- Tension spring in a robot whose core hangs inside a cage on twelve sprung lines. It carries the core at rest and stores the energy that throws it.
- Outer end: hooks into an eye of 1.2 mm steel cord from the cage.
- Inner end: takes a braided line of 0.8 mm, spliced or hitched on. Neither may slip off when the line goes slack.
- At rest: 35 N.
- In a throw: 130 N, after about 55 mm more stretch. The winch can pull 150 N at most.
- Room at rest: 110 mm long over the hooks and 30 mm across.
- It swings freely at the cage end, outdoors in dry, dusty air.
- 36 a year.

From 35 to 130 N in 55 mm is a rate of 1.7 N/mm. Stainless 301 wire of 2.5 mm, wound 24 mm across with 20 coils, gives it: 70,000 x 2.5⁴ / (8 x 21.5³ x 20) = 1.7.

The coils are close-wound with 25 N of initial tension. The spring is 93 mm long when closed, and at 99 mm it pulls 25 + 6 x 1.7 = 35 N. Without the initial tension it would pull only 10 N there, and the core would hang loose.

The coiler raises a hook at each end as wide as the coil. Each hook turns through 240 degrees, and its free side is set down 2.3 mm toward the coil. A plain round hook would not keep a slack cord inside: with the spring closed, it would leave a gap of 1.8 mm between its free side and the last coil, and the cord is only 1.2 mm thick and the line 0.8. Set down, the free side bends in about a centre 10.56 - 2.3 = 8.26 mm above the last coil's wire, which leaves √(10.75² + 8.26²) - 10.75 - 2.5 = 0.3 mm. The coiler has to keep this gap to 0.5 mm at most. The cord's eye is therefore pressed, and the line spliced or hitched, round the hook itself. The wide hook is the weak place: at the winch's 150 N it bends at about 1,180 MPa, where the wire stays elastic to about 1,350. The coils then see about 615 MPa in torsion. Stress relief after coiling and passivation finish it.

The part in FreeCAD (millimetres):

```python
"""Spring."""

import FreeCAD as App
import Part
from FreeCAD import Vector
from math import atan, cos, degrees, pi, radians, sin

SPRING_D, SPRING_WIRE, SPRING_COILS = 24, 2.5, 20  # close-wound; 1.7 N/mm
SPRING_FITTED = 99  # at 35 N
HOOK_ROOT_R, HOOK_END = 6, 240  # the coiler raises hooks as wide as the coil
HOOK_DROP = 2.3  # sets the free side down to 0.3 from the closed coils, 0.5 at most, so that no slack cord or line slips out
COIL_R = (SPRING_D - SPRING_WIRE) / 2
HOOK_AHEAD = degrees(atan(HOOK_ROOT_R / COIL_R))
COIL_L = SPRING_FITTED - 4 * COIL_R
SPRING_PITCH = COIL_L / (SPRING_COILS - HOOK_AHEAD / 180)
HOOK_REACH = (SPRING_FITTED - SPRING_WIRE) / 2


def polar(r, angle, centre=(0, 0)):
    return centre[0] + r * cos(radians(angle)), centre[1] + r * sin(radians(angle))


def hook_path():
    """From the last coil to the tip of the upper hook, which lies in the XZ plane."""
    start = Vector(*polar(COIL_R, -HOOK_AHEAD), COIL_L / 2)
    climb = atan(SPRING_PITCH / (2 * pi * COIL_R))
    heading = Vector(*polar(cos(climb), 90 - HOOK_AHEAD), sin(climb))
    root = Vector(COIL_R, 0, COIL_L / 2 + HOOK_ROOT_R)
    rise = Part.BezierCurve()
    rise.setPoles([start, start + heading * (0.55 * HOOK_ROOT_R), root - Vector(0, 0, 0.55 * HOOK_ROOT_R), root])

    def on_hook(angle, z):
        x, z = polar(COIL_R, angle, (0, z))
        return Vector(x, 0, z)

    top = HOOK_REACH - COIL_R
    low = top - HOOK_DROP
    shank = Part.LineSegment(root, on_hook(0, top))
    bow = Part.Arc(on_hook(0, top), on_hook(90, top), on_hook(180, top))
    free_side = Part.LineSegment(on_hook(180, top), on_hook(180, low))
    end = Part.Arc(on_hook(180, low), on_hook((180 + HOOK_END) / 2, low), on_hook(HOOK_END, low))
    return [curve.toShape() for curve in (rise, shank, bow, free_side, end)]


upper = hook_path()
lower = [edge.rotated(Vector(0, 0, 0), Vector(1, 0, 0), 180) for edge in upper]
rise = COIL_L / SPRING_COILS
coils = [
    Part.makeHelix(SPRING_PITCH, rise, COIL_R).Edges[0]
    .rotated(Vector(0, 0, 0), Vector(0, 0, 1), HOOK_AHEAD + 360 * n * rise / SPRING_PITCH)
    .translated(Vector(0, 0, n * rise - COIL_L / 2))
    for n in range(SPRING_COILS)
]
path = Part.Wire([edge.translated(Vector(0, 0, HOOK_REACH)) for edge in (*lower[::-1], *coils, *upper)])

tip = upper[-1].translated(Vector(0, 0, HOOK_REACH))
centre = tip.valueAt(tip.LastParameter)
inward = tip.tangentAt(tip.LastParameter) * -1
profile = Part.Wire([Part.Circle(centre, inward, SPRING_WIRE / 2).toShape()])
spring = path.makePipeShell([profile], True, False)

result = spring
Part.show(result)
```
